Three of these per motor, 30,000 a year, hold a brake's fixed plate at a set distance from its magnet. They also guide the armature between the two.

An M3 screw clamps each one between plate and magnet, 29.3 mm from the brake's axis. The armature is 3.5 mm thick, ±0.01, and slides along the post by a notch 5.15 mm wide. The friction disc is 3 mm thick, ±0.02, and turns inside a radius of 26.25 mm. With the brake shut, the gap between armature and magnet must be 0.10 to 0.20 mm, without shims or adjustment.

The armature's drag is at most 2.1 N m, shared by the three.

The length is what matters here: 3.5 + 3 + 0.15 = 6.65 mm. The other two pieces use 0.03 of the ±0.05 mm allowed, so the post gets ±0.02.

A plain tube does the job. It is drilled and parted from bright free-cutting bar, then faced to length. The bar's own surface guides the armature, so the outside needs no cut.

At 5 mm across it has 0.15 mm of play in the armature's notch, and stays 0.55 mm off the friction disc. The 3.2 mm bore passes the M3 screw and leaves a wall of 0.9 mm. The side load is small: 2.1 N m / (3 x 0.0293 m) = 24 N on each post.

The part in FreeCAD (millimetres):

```python
"""Brake post."""

import FreeCAD as App
import Part
from FreeCAD import Vector

BRAKE_AT = 99.5
BRAKE_GAP = 0.15
ARMATURE_T = 3.5
FRICTION_T = 3
ARMATURE_AT = BRAKE_AT - BRAKE_GAP - ARMATURE_T
FRICTION_AT = ARMATURE_AT - FRICTION_T
POST_D = 5
POST_BORE = 3.2
POST_L = BRAKE_AT - FRICTION_AT

ring = Part.makeCylinder(POST_D / 2, POST_L)
ring = ring.cut(Part.makeCylinder(POST_BORE / 2, POST_L + 2, Vector(0, 0, -1)))

result = ring
Part.show(result)
```
